The outlet of an aquarium siphon needs a body that holds a quarter-turn plug and leads water into a bucket; 200,000 a year, at 20 kPa. Heights run from the plug's head: the pipe's axis is at 13.5 mm, with 9 mm of passage; the plug's 18.8 mm collar has a snap bead 19.7 mm across at 3.0 to 3.5 mm; a rubber lining, 18.8 mm outside and narrowing 1° a side, fills 5.9 to 23 mm, with 1.5 mm slots from 11 mm, square to the pipe. Open, the lever has a heel 12 to 16 mm upstream and 2 to 6 mm to one side, and a 3 mm rib from 12 mm downstream that turns there, both 2.8 mm high, under 1.24 N m; a polypropylene socket 14 mm upstream is 13 mm wide, 14.5 mm deep, narrowing 1° a side, and 0.2 mm tighter over its last 2 mm.

The socket is polypropylene, so I mould the body in it too and spin weld the two. The spigot is 0.04 mm a side over the socket, and meets its step with 0.24 mm to melt.

The barrel is 23 mm outside and blind, so water can escape at one end only.  Two ribs, 1.4 mm wide and 1.1 mm high, enter the lining's slots and keep it from turning.

Two ledges, 5 mm wide, lie under the pipes, and the plug's bead snaps into a window over each. 

A pad of 16 mm radius beside the barrel stops the heel at one end and the rib at the other, 90° apart. The heel's contact is about 8 mm², or 12 MPa at 1.24 N m.

The spout narrows to 14 mm across and ends 65 mm from the plug's axis. The passage is 9.3 mm in the barrel and widens both ways, so its two pins draw out.

CAD program (FreeCAD, mm):

```python
"""Tap body. The origin is where the pipe's axis crosses the plug's, 13.5 mm above the plug's head. X runs downstream, Z away from the head."""

from math import radians, tan
import FreeCAD as App
import Part
from FreeCAD import Vector

DRAFT, LONG_DRAFT = 1, 0.6  # degrees on walls, and on long core pins
TAPER, LONG_TAPER = tan(radians(DRAFT)), tan(radians(LONG_DRAFT))
WALL, EDGE_R = 2, 0.5
TIGHT = 0.04  # interference a side of the spigot in its socket; the weld does the holding
TAP_SOCKET_D, TAP_SOCKET_L = 13, 14  # the tap is spin welded 14 mm into it; the socket's last 0.5 mm is left for flash
BARREL_D, BARREL_TOP, BARREL_RIM, BARREL_R = 23, 11.5, -13.5, 1
RECESS_D, RECESS_DEPTH = 10.5, 0.3
SEAM_STEP, SPOUT_SEAM = 0.15, 24  # fine steps round the barrel's end and round the spout
TAP_SHOULDER, SPOUT_L, PIPE_D, SPOUT_D = 14, 65, 15.5, 14
TAP_BORE = 9.3
BARREL_BORE, PLUG_PLAY = 19, 0.1  # the plug runs clear of the barrel, and touches only the seal's beads
PLUG_BEAD, PLUG_BEAD_AT = 0.5, 2.8
KEY_W = 1.4
KEY_H = 1.1
KEY_L = 12
LEDGE_W, WINDOW_H = 5, 2.1
LEVER_W = 12
LUG_W = 3
STOP_R = 16
BARREL_L = BARREL_TOP - BARREL_RIM
BORE_L = BARREL_L - WALL
ORIGIN, X_AXIS, Z_AXIS = Vector(0, 0, 0), Vector(1, 0, 0), Vector(0, 0, 1)
FLAT = App.Placement()
UPRIGHT = App.Placement(Vector(0, 0, BARREL_RIM), App.Rotation(Vector(0, 1, 0), -90))  # turns X up the barrel from its rim


def outline(placement, *corners):
    """A flat face with these corners."""
    points = [placement.multVec(Vector(x, y, 0)) for x, y in corners]
    return Part.Face(Part.makePolygon(points + points[:1]))


def half_section(placement, *corners):
    """The outline closed to the X axis, to be revolved."""
    return outline(placement, (corners[0][0], 0), *corners, (corners[-1][0], 0))


def bore_r(x, less=0):
    """The radius of the barrel's bore at x from its rim."""
    return BARREL_BORE / 2 - x * TAPER - less


def seal_keys(height):
    """Two ribs that rise from the barrel's end, between the ports."""
    top = BORE_L - KEY_L
    section = outline(
        UPRIGHT,
        (top, bore_r(top, height)),
        (BORE_L, bore_r(BORE_L, height)),
        (BORE_L, bore_r(0)),
        (top, bore_r(0)),
    )
    key = section.translated(Vector(-KEY_W / 2, 0, 0)).extrude(Vector(KEY_W, 0, 0))
    return [key, key.mirror(ORIGIN, Vector(0, 1, 0))]


def barrel_room():
    """The taper bore. Its mouth is widened for the plug's bead, except at two ledges under the pipes."""
    wide, ramp = bore_r(0) + PLUG_BEAD + PLUG_PLAY, PLUG_BEAD_AT + WINDOW_H
    mouth = half_section(UPRIGHT, (0, wide), (ramp - 1, wide - ramp * TAPER), (ramp, bore_r(ramp)))
    bore = half_section(UPRIGHT, (0, bore_r(0)), (BORE_L, bore_r(BORE_L)))
    ledges = Part.makeBox(
        BARREL_D, LEDGE_W, -2 * BARREL_RIM, Vector(-BARREL_D / 2, -LEDGE_W / 2, BARREL_RIM)
    )
    room = mouth.revolve(ORIGIN, Z_AXIS, 360).cut(ledges)
    room = room.fuse(bore.revolve(ORIGIN, Z_AXIS, 360)).removeSplitter()
    for key in seal_keys(KEY_H):
        room = room.cut(key)
    return room


def tap_passage():
    back = TAP_SHOULDER + TAP_SOCKET_L
    return half_section(
        FLAT,
        (-back, TAP_BORE / 2 + back * LONG_TAPER),
        (0, TAP_BORE / 2),
        (SPOUT_L, TAP_BORE / 2 + SPOUT_L * LONG_TAPER),
    ).revolve(ORIGIN, X_AXIS, 360)


r, spigot = BARREL_D / 2, TAP_SOCKET_D / 2 + TIGHT
seam = PIPE_D / 2 - SPOUT_SEAM * LONG_TAPER

barrel = half_section(
    UPRIGHT, (0, r), (BORE_L, r), (BORE_L, r - SEAM_STEP), (BARREL_L, r - SEAM_STEP)
).revolve(ORIGIN, Z_AXIS, 360)
barrel = barrel.makeFillet(BARREL_R, [max(barrel.Edges, key=lambda e: e.CenterOfMass.z)])

pipe = half_section(
    FLAT,
    (-TAP_SHOULDER - TAP_SOCKET_L, spigot - TAP_SOCKET_L * TAPER),
    (-TAP_SHOULDER, spigot),
    (-TAP_SHOULDER, PIPE_D / 2 - TAP_SHOULDER * TAPER),
    (0, PIPE_D / 2),
    (SPOUT_SEAM, seam),
    (SPOUT_SEAM, seam - SEAM_STEP),
    (SPOUT_L, SPOUT_D / 2),
).revolve(ORIGIN, X_AXIS, 360)
pipe = pipe.makeFillet(0.4, [min(pipe.Edges, key=lambda e: e.CenterOfMass.x)])
pipe = pipe.makeFillet(EDGE_R, [max(pipe.Edges, key=lambda e: e.CenterOfMass.x)])

# The two curves where the pipe leaves the barrel
reach = (TAP_SHOULDER - 1, PIPE_D / 2 + 1, PIPE_D / 2 + 1)
near = App.BoundBox(*[-c for c in reach], *reach)
tap = barrel.fuse(pipe).removeSplitter()
tap = tap.makeFillet(BARREL_R, [e for e in tap.Edges if near.isInside(e.BoundBox)])

# One end of this pad stops the lever's heel when open, the other its rib when shut
pad = Part.makeCylinder(STOP_R, PLUG_BEAD_AT, Vector(0, 0, BARREL_RIM)).common(
    Part.makeBox(
        STOP_R, STOP_R, PLUG_BEAD_AT, Vector(-LUG_W / 2 - STOP_R, -LEVER_W / 2 - STOP_R, BARREL_RIM)
    )
)
tap = tap.fuse(pad).removeSplitter().cut(tap_passage()).cut(barrel_room())
tap = tap.cut(Part.makeCylinder(RECESS_D / 2, 2 * RECESS_DEPTH, Vector(0, 0, BARREL_TOP - RECESS_DEPTH)))

# The plug's bead snaps into a window over each ledge
tap = tap.cut(
    Part.makeBox(
        2 * BARREL_D, LEDGE_W, WINDOW_H, Vector(-BARREL_D, -LEDGE_W / 2, BARREL_RIM + PLUG_BEAD_AT)
    )
)

result = tap.removeSplitter()
Part.show(result)
```
